This part joins the shoulder motor to its reducer on a heavy robot arm and closes the reducer's oil space. Zero is the reducer's rear face; heights count toward the motor.

- Reducer: a centring rim 315.9 mm across and 4 mm high, and twelve M8 threads, 18 mm deep, on a 338 mm circle. Three gears turn inside, up to 18 mm high and out to 97 mm radius. Outside, screw heads begin at 188 mm radius.
- Motor: its face sits at 55 mm. It has a 180 mm square flange 20 mm thick, a 114.3 mm spigot 3 mm high, and four M12 screws on a 200 mm circle. The shaft carries a 52 mm gear that goes in with the motor.

The motor weighs 29 kg, hangs level, and reacts up to 95 N m. Oil must be filled and drained here through our stock M16 × 1.5 plugs. Quantity: 1,500 a year.

The loads are small: 29 kg and 95 N m. The part is mainly an oil-tight lid that has to hold two centres in line, so aluminium A356 will do. At 1,500 a year a gravity die pays, and a round, drafted bell draws from it easily.

The joint face has a recess 316 mm across and 5 mm deep for the reducer's rim. On top, a 114.3 mm pilot, 6 mm deep, takes the spigot. The opening of about 106 mm lets the 52 mm gear through.

The roof's underside slopes from 40 mm high at the opening to 31 mm at 112 mm radius, about 15 mm above the turning gears. It is about 22 mm thick at the M12 threads, so the screws get 20 mm of grip in aluminium. These threads run through into the oil space, so their screws must go in with a locking compound that also seals. The M8 heads sink into the shoulder and bear 20 mm above the joint. Two M16 × 1.5 ports stand opposite each other on the motor face, one up and one down. The foot ends at 184 mm radius.

The model, in FreeCAD:

```python
"""Motor adapter."""

import math
import FreeCAD as App
import Part
from FreeCAD import Vector

O, Z = Vector(0, 0, 0), Vector(0, 0, 1)


def polar(radius, angle):
    return Vector(radius * math.cos(math.radians(angle)), radius * math.sin(math.radians(angle)), 0)


def ring(radius, count, start=0):
    """Points evenly spaced on a bolt circle."""
    return [polar(radius, start + 360 * k / count) for k in range(count)]


STOCK = 3
CLEARANCE = {8: 9}
PILOT_D, BOLT_R = 114.3, 100  # of the big motor
ADAPTER_HEIGHT, ADAPTER_R = 55, 184  # the adapter closes the shoulder reducer and carries the shoulder motor; its joint face is z = 0
ADAPTER = ((155, -STOCK), (ADAPTER_R, -STOCK), (ADAPTER_R - 2, 28, 12), (128, ADAPTER_HEIGHT + STOCK, 8), (53, ADAPTER_HEIGHT + STOCK), (54, 40), (112, 31, 20), (154, 15, 6))


def outline(points):
    """A face in the XZ plane from corners (radius, height) or (radius, height, fillet)."""
    corners = [Vector(p[0], 0, p[1]) for p in points]
    arcs, ends = [], []
    for k, point in enumerate(points):
        corner = corners[k]
        if len(point) < 3:
            arcs.append(None)
            ends.append((corner, corner))
            continue
        radius = point[2]
        back = (corners[k - 1] - corner).normalize()
        on = (corners[(k + 1) % len(points)] - corner).normalize()
        half = back.getAngle(on) / 2
        inward = (back + on).normalize()
        a = corner + back * (radius / math.tan(half))
        b = corner + on * (radius / math.tan(half))
        middle = corner + inward * (radius / math.sin(half) - radius)
        arcs.append(Part.Arc(a, middle, b).toShape())
        ends.append((a, b))
    edges = []
    for k, arc in enumerate(arcs):
        if arc:
            edges.append(arc)
        edges.append(Part.LineSegment(ends[k][1], ends[(k + 1) % len(ends)][0]).toShape())
    return Part.Face(Part.Wire(edges))


def seat(floor, way, d, depth, lead=0):
    """The half section of a round face or bore, with its lead-in chamfer."""
    r = d / 2
    if lead:
        wall = [(r, depth - lead), (r + 1.5 * lead, depth + lead / 2)]
    else:
        wall = [(r, depth + 0.5)]
    section = [(0, 0), (r, 0)] + wall + [(0, wall[-1][1])]
    return outline([(x, floor + way * z) for x, z in section])


def drill(mouths, d, bottom, top):
    return [Part.makeCylinder(d / 2, top - bottom, p + Z * bottom, Z) for p in mouths]


COVER_FACE = seat(0, -1, 390, STOCK)
ADAPTER_FACE = seat(ADAPTER_HEIGHT, 1, 280, STOCK)
ADAPTER_RECESS = seat(5, -1, 316, 5, 1)
ADAPTER_PILOT = seat(ADAPTER_HEIGHT - 6, 1, PILOT_D, 6, 1)

profile = outline(ADAPTER)
for section in (COVER_FACE, ADAPTER_FACE, ADAPTER_RECESS, ADAPTER_PILOT):
    profile = profile.cut(section).Faces[0]
adapter = profile.revolve(O, Z, 360)

bolts = ring(169, 12, 15)
ADAPTER_BOLTS = drill(bolts, CLEARANCE[8], -1, 43) + drill(bolts, 15, 42 - 22, 43)
ADAPTER_SCREWS = drill(ring(BOLT_R, 4, 45), 12, ADAPTER_HEIGHT - 24, ADAPTER_HEIGHT + 1)
ADAPTER_PLUGS = drill(ring(112, 2, 90), 16, ADAPTER_HEIGHT - 28, ADAPTER_HEIGHT + 1)
adapter = adapter.cut(ADAPTER_BOLTS + ADAPTER_SCREWS + ADAPTER_PLUGS)

result = adapter
Part.show(result)
```
